- Caps the lifting tower of a gantry head: joins two guide rods and hangs the lift screw between them.
- Datum: screw axis; z = 0 is 4 mm below the tops of the rods.
- Guide rods: 20 mm diameter at y = ±190, tapped M8.
- Bearing unit from below: 36 mm body, 17 mm long; flange seats at z = 0, M4 holes at x, y = ±15.55.
- Motor mount on top: 60 mm square, 44 mm spigot 2 mm long, M5 screws at x, y = ±24.75.
- Cable-chain block on top: M5 screws at x = 27.5, y = -69 and -141.
- M8 x 1 proximity switch at y = 70, looking down.
- Screw thrust up or down: 1,400 N rated, 4,200 N if the lift jams at motor peak.
- Rides on the moving head, so mass counts.
- 40 a year.

Thrust acts midway between rods 380 mm apart, so this plate is a beam in bending. I mill it from 7075-T6, 80 x 430 x 15 mm, about 1.4 kg.

The weakest section is across the screw bore, where the section modulus is about 1,500 mm³. At 1,400 N the moment is 1,400 x 0.38 / 4 = 133 N m and the stress 89 MPa. At the 4,200 N peak it is about 266 MPa. That is around the yield of 6061-T6, so a jammed lift could leave a plate of it bent. 7075-T6 yields at about 460 MPa, 1.7 times the peak stress, and is only 4% heavier. In it 15 mm holds the motor's full peak, and the plate doesn't depend on a torque limit in the lift drive.

The rods sit 4 mm deep in bores from below. The 36 mm bore for the bearing unit runs through, and a 44 mm seat on top centres the motor mount on the same axis. The motor's and chain block's M5 threads use the full thickness. The four corners are rounded to 6 mm. Everything is reached from the two faces, so two set-ups are enough.

The part in FreeCAD (millimetres):

```python
"""Tower plate."""

import math
import FreeCAD as App
import Part
from FreeCAD import Vector

UP = Vector(0, 0, 1)
DOWN = Vector(0, 0, -1)
ORIGIN = [(0, 0, 0)]


def pm(size, middle=0):
    return (middle - size, middle + size)


def grid(*axes):
    """Every point that the given x, y and z values make."""
    xs, ys, zs = [a if isinstance(a, (tuple, list)) else (a,) for a in axes]
    return [(x, y, z) for x in xs for y in ys for z in zs]


THREAD = {4: (0.7, 3.3, 4.5, 8, 4.5), 5: (0.8, 4.2, 5.5, 10, 5.5), 6: (1, 5, 6.6, 11, 6.5), 8: (1.25, 6.8, 9, 15, 8.5), 10: (1.5, 8.5, 11, 18, 10.5)}
LEAD_IN = 0.5
MID_Y = 455  # the middle plane of bridge, heads and fixtures
POST_X = (-245, 355)
BRIDGE_Z = 1140
BLOCK_W = 40
BLOCK_H = 78
END_T = 12
UNIT_D = 36
UNIT_BOLTS = 15.55
MOTOR_BOLTS = 24.75
MOUNT_SPIGOT = 44
MOUNT_SPIGOT_L = 2
SENSOR_D = 8
RIGHT_X = 230
RIGHT_W = 80
GUIDE_D = 20
GUIDE_Y = 190
GUIDE_PILOT = 4
TOWER_L = 430
TOWER_T = 15  # in 7075-T6; 6061-T6 would be at its yield when the lift jams
LIFT_HOME_Y = 70
HANGER_R = 6
CHAIN_Y = 350
LINK_PITCH = 50
LINK_H = 42
CHAIN_FOOT_Z = BRIDGE_Z + BLOCK_H
END_LINK_L = 70
END_LINK_SCREWS = grid(-52, pm(9), 0)
CHAIN_HEADINGS = (90, 55, 50, *[24.5] * 9, 24, 22.5, 4.5, -46, -94.5, -135)  # of each link, from the bridge to the tower
CHAIN_START = (POST_X[0] - BLOCK_W / 2 - END_T - LINK_H / 2, CHAIN_FOOT_Z + 6 + END_LINK_L)
CHAIN_PIVOTS = [CHAIN_START]
for heading in CHAIN_HEADINGS:
    CHAIN_PIVOTS.append((CHAIN_PIVOTS[-1][0] + LINK_PITCH * math.cos(math.radians(heading)), CHAIN_PIVOTS[-1][1] + LINK_PITCH * math.sin(math.radians(heading))))
CHAIN_SEAT_SCREW = 36
CHAIN_SEAT_X = round(CHAIN_PIVOTS[-1][0] + END_LINK_SCREWS[0][0], 1)


def drilled(part, way, spots, d, depth):
    """Holes into the face that looks that way."""
    for p in spots:
        part = part.cut(Part.makeCylinder(d / 2, depth, Vector(*p), way * -1))
    return part


def tapped(part, way, spots, m, depth):
    """Blind threads; the tap drill goes three pitches deeper."""
    pitch, core = THREAD[m][:2]
    part = drilled(part, way, spots, m, depth)
    return drilled(part, way, spots, core, depth + 3 * pitch)


def bevelled(part, way, spots, d, mouth):
    for p in spots:
        part = part.cut(Part.makeCone(mouth / 2, d / 2, (mouth - d) / 2, Vector(*p), way * -1))
    return part


def seat(part, way, spots, d, depth):
    """H7 bores with a lead-in."""
    part = drilled(part, way, spots, d, depth)
    return bevelled(part, way, spots, d, d + 2 * LEAD_IN)


def slab(width, height, radius, thickness):
    box = Part.makeBox(width, height, thickness, Vector(-width / 2, -height / 2, 0))
    corners = [e for e in box.Edges if e.BoundBox.ZLength > thickness / 2]
    return box.makeFillet(radius, corners)


GUIDES = grid(0, pm(GUIDE_Y), 0)
CHAIN_SEAT_SCREWS = grid(CHAIN_SEAT_X - RIGHT_X, pm(CHAIN_SEAT_SCREW, CHAIN_Y - MID_Y), TOWER_T)

part = slab(RIGHT_W, TOWER_L, HANGER_R, TOWER_T)
part = seat(part, DOWN, GUIDES, GUIDE_D, GUIDE_PILOT)
part = drilled(part, DOWN, GUIDES, THREAD[8][2], TOWER_T)
part = seat(part, DOWN, ORIGIN, UNIT_D, TOWER_T)
part = tapped(part, DOWN, grid(pm(UNIT_BOLTS), pm(UNIT_BOLTS), 0), 4, 8)
part = seat(part, UP, grid(0, 0, TOWER_T), MOUNT_SPIGOT, MOUNT_SPIGOT_L + 0.5)
part = drilled(part, UP, grid(pm(MOTOR_BOLTS), pm(MOTOR_BOLTS), TOWER_T) + CHAIN_SEAT_SCREWS, 5, TOWER_T)
part = drilled(part, UP, grid(0, LIFT_HOME_Y, TOWER_T), SENSOR_D, TOWER_T)

result = part.removeSplitter()
Part.show(result)
```
